A steel demounting hook on a tyre changer passes close to finished alloy rims, which turn against it. It needs a replaceable cover where the rim rubs. Datum: the hook's knee, where two outer faces meet.

- Above the knee the face leans back 51 degrees from vertical. Below it the face is vertical, then turns through a 13 mm radius into a flat sole 52 mm below the knee.
- A recess 16.6 mm wide and 2 mm deep follows these faces. It begins in a half-round end 47.3 mm up the sloping face and ends 14.3 mm behind the vertical face, under the sole.
- M4 threads lie 10 and 39 mm up the sloping face.
- The tyre's bead slides over the sole, so nothing may stand out there.
- The bead's pull is carried by the hook.
- Dirt, water and tyre soap; 300 a year.

The rim must meet something softer than its own finish, so the cover is nylon. PA12 takes up little water and stands rubbing. The strip follows three faces of the hook; at 300 a year it is printed from powder, which needs no mould.

It is 16 mm wide, leaving 0.3 mm on each side in the recess. On the front faces it is 4 mm thick: 2 mm sunk, so that the recess takes the sideways drag, and 2 mm proud, so that the rim touches nylon before steel. Under the sole it thins to 1.5 mm and lies 0.5 mm inside the steel's face, so that the bead slides past. Powder printing strays by about 0.3 mm, and a flush foot could stand that far out of the sole; this one still lies about 0.2 mm inside it, and a new strip needs no filing.

Both countersunk M4 screws sit in the sloping face. The vertical face and the heel, where the rim runs, have no screw heads. The heel's outer radius is 15 mm, so the strip thins smoothly from 4 to 2.1 mm round the bend, and the foot's flat takes it down to 1.5 mm.

CAD program (build123d, mm):

```python
"""Rim guard."""

import math
from build123d import *

RIGHT = (1, 0, 0)
CLEAR = {4: 4.5, 5: 5.5, 6: 6.6, 8: 9, 10: 11}
SINK = {4: 9, 5: 11.2, 8: 17.9}  # ISO 10642 heads
HOOK_ANGLE = 51
KNEE_Y = -101
KNEE_Z = -76
HOOK_END = -128
HEEL_R = 13
INSERT_W, INSERT_T, INSERT_SUNK, INSERT_FOOT, INSERT_SCREWS = 16, 4, 2, 14, (10, 39)
FOOT_SUNK = 0.5  # keeps the foot inside the sole when the print strays by 0.3


def sin(degrees):
    return math.sin(math.radians(degrees))


def cos(degrees):
    return math.cos(math.radians(degrees))


def tan(degrees):
    return math.tan(math.radians(degrees))


SHANK_PLANE = Plane((0, KNEE_Y, KNEE_Z), RIGHT, (0, -cos(HOOK_ANGLE), sin(HOOK_ANGLE)))


def outline(*corners, on=Plane.XY):
    """A sketch through corners (u, v) or (u, v, radius)."""
    with BuildSketch(on) as sketch:
        with BuildLine():
            Polyline(*[c[:2] for c in corners], close=True)
        make_face()
        for u, v, radius in (c for c in corners if len(c) == 3):
            fillet(sketch.vertices().sort_by_distance((u, v, 0))[0], radius)
    return sketch.sketch


def plate(thickness, *corners, on=Plane.XY, mode=Mode.ADD):
    extrude(outline(*corners, on=on), thickness, dir=on.z_dir, mode=mode)


def rod(d, start, end, at=((0, 0),), on=Plane.XY, mode=Mode.ADD):
    with BuildSketch(on.offset(start)) as sketch:
        with Locations(*at):
            Circle(d / 2)
    extrude(sketch.sketch, end - start, mode=mode)


def bore(d, start, end, at=((0, 0),), on=Plane.XY):
    rod(d, start, end, at, on, Mode.SUBTRACT)


def countersink(d, face, at=((0, 0),), on=Plane.XY):
    with Locations(*[on.location * Pos(u, v, face) for u, v in at]):
        Cone(0, d / 2, d / 2, align=(Align.CENTER, Align.CENTER, Align.MAX), mode=Mode.SUBTRACT)


SIDE = Plane.YZ  # (y, z), extruded along +x


def insert_body(play=0):
    """The rim guard's bent strip about the hook's knee; it wraps the heel and ends under the toe, flush until the foot is cut back. With play, its seat."""
    shank, width = Plane((0, 0, 0), RIGHT, SHANK_PLANE.z_dir), INSERT_W + 2 * play
    proud, mitre, sole, foot = INSERT_T - INSERT_SUNK, tan(HOOK_ANGLE / 2), HOOK_END - KNEE_Z, INSERT_FOOT + play
    outer, inner = (shank.from_local_coords((0, INSERT_SCREWS[1], above)) for above in (proud, -INSERT_SUNK))
    with BuildPart() as strip:
        plate(width, (outer.Y, outer.Z), (-proud, proud * mitre, 8), (-proud, sole - play, HEEL_R + proud), (foot, sole - play), (foot, sole + INSERT_SUNK),
              (INSERT_SUNK, sole + INSERT_SUNK, HEEL_R - INSERT_SUNK), (INSERT_SUNK, -INSERT_SUNK * mitre, 4), (inner.Y, inner.Z), on=SIDE.offset(-width / 2))
        rod(width, -INSERT_SUNK, proud, [(0, INSERT_SCREWS[1])], shank)
    return strip.part


shank, screws = Plane((0, 0, 0), RIGHT, SHANK_PLANE.z_dir), [(0, along) for along in INSERT_SCREWS]
with BuildPart() as piece:
    add(insert_body())
    level = HOOK_END - KNEE_Z + FOOT_SUNK  # the foot's underside
    plate(2 * INSERT_W, (0, level - 1), (INSERT_FOOT + 1, level - 1), (INSERT_FOOT + 1, level), (0, level), on=SIDE.offset(-INSERT_W), mode=Mode.SUBTRACT)
    bore(CLEAR[4], -INSERT_T, INSERT_T, screws, shank)
    countersink(SINK[4], INSERT_T - INSERT_SUNK, screws, shank)

result = piece.part
```
